Two of these hold a plastic box on its steel mounting plate for good, and take the screws that fix the plate to a panel; 40,000 a year.

Measure from the plate's panel face. The plate is 1.9 mm thick, with a 5.5 mm hole that opens at 90° to 6.5 mm at the face. Nothing may stand proud there. Next comes the box's wall, 2.2 mm thick, with a 6.9 mm hole; it must carry none of the screw's tension. Behind the wall a circuit board is lowered past the part, through a notch that leaves 10.2 mm of width and 3.7 mm of depth.

The screw is M4 × 0.7 and reaches 5 to 6 mm behind the face. Its tip must not come out towards the board. It is tightened to 1 N m, about 1,250 N, and the part must not turn. The air is damp.

Three diameters in a row, one of them to be flared, suit cold heading in soft C10C steel, followed by tapping and zinc plating.

The 8 mm hexagon, 3 mm thick, stays inside the box and overlaps the wall's hole by about 0.55 mm. The 6.6 mm sleeve is exactly as long as the wall is thick, 2.2 mm, so its shoulder pulls on the plate and spares the plastic. The shoulder's 10.2 mm² round the knurl sees 122 MPa.

The 5.5 mm spigot needs a knurl to stop it turning, and its rim is flared into the countersink until flush. A plain spigot would be no larger than its hole and would not grip, so a straight knurl of 24 teeth, 5.7 mm over its crests, stands below the flare; the heading die forms it. The teeth bite 0.1 mm into the plate over a length of 1.2 mm. If the whole 1 N m reaches them, they carry about 360 N on 2.9 mm² of flank, or 124 MPa, which the steel plate bears. A 4.3 mm counterbore, 1 mm deep, thins that rim to 0.6 mm and keeps the thread out of the flared zone.

The whole nut is 7.1 mm deep. The screw engages 4 to 5 mm of thread and stops at least 1.1 mm short of the inner end.

The part in build123d (millimetres):

```python
"""Rivet nut, drawn as set: its knurled spigot bites into the plate and is flared flush into the countersink.

Z = 0 is the plate's back, where it meets the box's wall; +Z points to the panel, and the plate's panel face is at Z = 1.9.
"""

from build123d import *

UP = (Align.CENTER, Align.CENTER, Align.MIN)
DOWN = (Align.CENTER, Align.CENTER, Align.MAX)
WALL = 2.2
SCREW_D = 4
BRACKET_T = 1.9
NUT_AF, NUT_H, NUT_CHAMFER = 8, 3, 0.55
SLEEVE_D = 6.6
SPIGOT_D = 5.5
KNURL_D, KNURL_L, KNURL_TEETH = 5.7, 1.2, 24  # over the crests, which bite into the plate's 5.5 hole below the flare
SPIGOT_BORE = 4.3
SPIGOT_DEPTH = 1
FLARE = 0.5


def make_nut(d, flats, height):
    with BuildPart() as nut:
        Cylinder(0.58 * flats, height, align=UP)
        chamfer(nut.edges().filter_by(GeomType.CIRCLE), NUT_CHAMFER * flats / NUT_AF)
        with BuildSketch():
            RegularPolygon(flats / 2, 6, major_radius=False)
            Circle(d / 2, mode=Mode.SUBTRACT)
        extrude(amount=height, mode=Mode.INTERSECT)
    return nut.part


flare = FLARE

with BuildPart() as nut:
    with Locations((0, 0, -WALL - NUT_H)):
        add(make_nut(SCREW_D, NUT_AF, NUT_H))
    Cylinder(SLEEVE_D / 2, WALL, align=DOWN)
    Cylinder(SPIGOT_D / 2, BRACKET_T, align=UP)
    tooth = KNURL_D - SPIGOT_D
    with BuildSketch(), PolarLocations(KNURL_D / 2 - tooth, KNURL_TEETH):
        RegularPolygon(tooth, 4)  # a square, sunk until one corner stands out as a 90° tooth
    extrude(amount=KNURL_L)
    with Locations((0, 0, BRACKET_T)):
        if flare:
            Cone(SPIGOT_D / 2, SPIGOT_D / 2 + flare, flare, align=DOWN)
            Cone(SPIGOT_BORE / 2, SPIGOT_BORE / 2 + flare, flare, align=DOWN, mode=Mode.SUBTRACT)
        CounterBoreHole(SCREW_D / 2, SPIGOT_BORE / 2, SPIGOT_DEPTH)

result = nut.part
```
